At each end of a ball guide, 2.5 mm balls must turn from the loaded raceway into a return hole. We need the cover that turns them: 6,000 a year, greased, -10 to 60 °C, balls at up to 250 mm/s.

Datum: the guide block's end face, on its centre line, at ball-centre height. Raceways lie at y ±11.5, return holes at y ±6.5. The inside of each turn is a separate insert centred on y ±9: a half roller of radius 1.7, 3.4 high, on a foot 1.8 wide and 1.2 thick. Its 1.4 mm peg, 2.7 below the datum, reaches 3.4 into the cover and must hold by itself.

Two M2 screws at y ±3.3, 1.7 below, clamp cover and scraper. The moving table's channel is 23.4 wide, with its roof at +3; its raceways have 1.3 mm radius. The body's seat is 22.6 wide, floor at -4.5. There is 5.2 of length.

The curved ball path is hard to machine but easy to core, so the cover is moulded in acetal, which slides well against steel. All recesses open toward the block, and the outer sides carry 1 degree of draft.

Each turn is a 2.8 mm path on a 2.5 mm radius, which gives the balls 0.3 of freedom. It reaches 3.9 deep, so a 4.8 mm cover keeps 0.9 behind it and stays inside the length allowed.

Round tongues enter the table's raceways about 0.25 short of the flanks. They begin 2.1 from the block as scoops that lift the balls out.

The insert has 0.1 of play around its roller and foot, while its peg goes into a 1.35 mm hole and grips by 0.05. A slot cored into the middle thins the thickest section. The underside stays 0.5 above the seat's floor, and bevelled lower corners keep off its walls.

The part in build123d (millimetres):

```python
"""Return cover. x = 0 lies on the guide block's end, and z = 0 lies 21 below the ball centres."""

from build123d import *

CLEAR = {2: 2.2, 3: 3.4, 4: 4.5}  # clearance holes
DRAFT = 1
BALL_D, BALL_Y, BALL_Z = 2.5, 11.5, 21
RACE_GAP = 0.4  # between block and table
BLOCK_W = 2 * BALL_Y - RACE_GAP
PATH_D = 2.8
TURN_R = 2.5
TURN_Y = BALL_Y - TURN_R
COVER_SCREW_Y = 3.3
COVER_SCREW_Z = 19.3
COVER_T, COVER_W, COVER_Z, COVER_R = 4.8, BLOCK_W - 0.2, (17, 23.7), 0.5  # the covers leave room under them for the gate's vestige
COVER_BEVEL_W, COVER_BEVEL_H = 0.6, 1.5  # the lower corners keep off the walls of the block's seat
COVER_CORE_W, COVER_CORE_H, COVER_CORE_DEEP = 2, 4, 3.2
SCOOP_FROM, SCOOP_PLAY = 2.1, 0.25
GUIDE_R, GUIDE_H, GUIDE_PLAY = 1.7, 3.4, 0.1
GUIDE_FOOT_W, GUIDE_FOOT_T = 1.8, 1.2  # it carries a peg that is pressed into the cover, and whose other end pilots both in the block
PEG_D = 1.4
PEG_Z = 18.3
PEG_IN_COVER = 3.4
PEG_GRIP = 0.05
PEG_ROOM = 0.4
SIDES = (-1, 1)
UP = (0, 0, 1)
FRONT = (-1, 0, 0)
REAR = (1, 0, 0)


def facing(way, points):
    """Places on a face that looks that way."""
    return Locations(*[Plane(point, z_dir=way).location for point in points])


def both_halves(half):
    """A closed outline from its half on +y."""
    return [*half, *[(-y, z) for y, z in reversed(half)]]


def cover_corners(top):
    side, low = COVER_W / 2, COVER_Z[0]
    return both_halves([(side - COVER_BEVEL_W, low), (side, low + COVER_BEVEL_H), (side, top)])


def cover_outline(top):
    """What covers the end of the guide block."""
    with BuildSketch() as outline:
        Polygon(*cover_corners(top), align=None)
        fillet(outline.vertices(), COVER_R)
    return outline.sketch


def cover_section(play, top):
    """That outline with a round tongue in each of the table's raceways, `play` short of their flanks."""
    with BuildSketch() as section:
        add(cover_outline(top))
        with Locations((0, BALL_Z)):
            SlotCenterToCenter(2 * BALL_Y, BALL_D - 2 * play)
        fillet([v for v in section.vertices() if abs(abs(v.X) - COVER_W / 2) < 0.01 and abs(v.Y - BALL_Z) < BALL_D / 2 - play + 0.01], COVER_R / 2)
    return section.sketch


low, high = COVER_Z
with BuildPart() as cover:
    extrude(Plane.YZ.offset(COVER_T) * cover_section(SCOOP_PLAY, high), -COVER_T, taper=DRAFT)
    # the tongues begin as scoops, which lift the balls out of the table's raceways
    with Locations(*[(0, s * (COVER_W + TURN_R) / 2, BALL_Z) for s in SIDES]):
        Box(2 * SCOOP_FROM, TURN_R, 2 * (high - low), mode=Mode.SUBTRACT)
    for s in SIDES:
        with BuildSketch(Plane.XZ.offset(-s * TURN_Y)):
            with Locations((0, BALL_Z)):
                SlotOverall(2 * TURN_R + PATH_D, PATH_D)
                Rectangle(2 * (GUIDE_R + GUIDE_PLAY), GUIDE_H + 2 * GUIDE_PLAY)
            split(bisect_by=Plane.YZ)
        revolve(axis=Axis((0, s * TURN_Y, 0), UP), mode=Mode.SUBTRACT)
    with BuildSketch(Plane.YZ):
        with Locations((0, (low + high) / 2)):
            SlotOverall(COVER_CORE_H, COVER_CORE_W, rotation=90)
    extrude(amount=COVER_CORE_DEEP, taper=DRAFT, mode=Mode.SUBTRACT)
    # under each turn a notch for the return guide's foot, and the hole for its peg
    with BuildSketch(Plane.XY.offset(low)):
        with Locations(*[(0, s * TURN_Y) for s in SIDES]):
            RectangleRounded(2 * (GUIDE_FOOT_T + GUIDE_PLAY), GUIDE_FOOT_W + 2 * GUIDE_PLAY, COVER_R / 2)
    extrude(amount=BALL_Z - low, mode=Mode.SUBTRACT)
    with facing(FRONT, [(0, s * TURN_Y, PEG_Z) for s in SIDES]):
        Hole((PEG_D - PEG_GRIP) / 2, PEG_IN_COVER + PEG_ROOM)
    with facing(REAR, [(COVER_T, s * COVER_SCREW_Y, COVER_SCREW_Z) for s in SIDES]):
        Hole(CLEAR[2] / 2)

result = cover.part
```
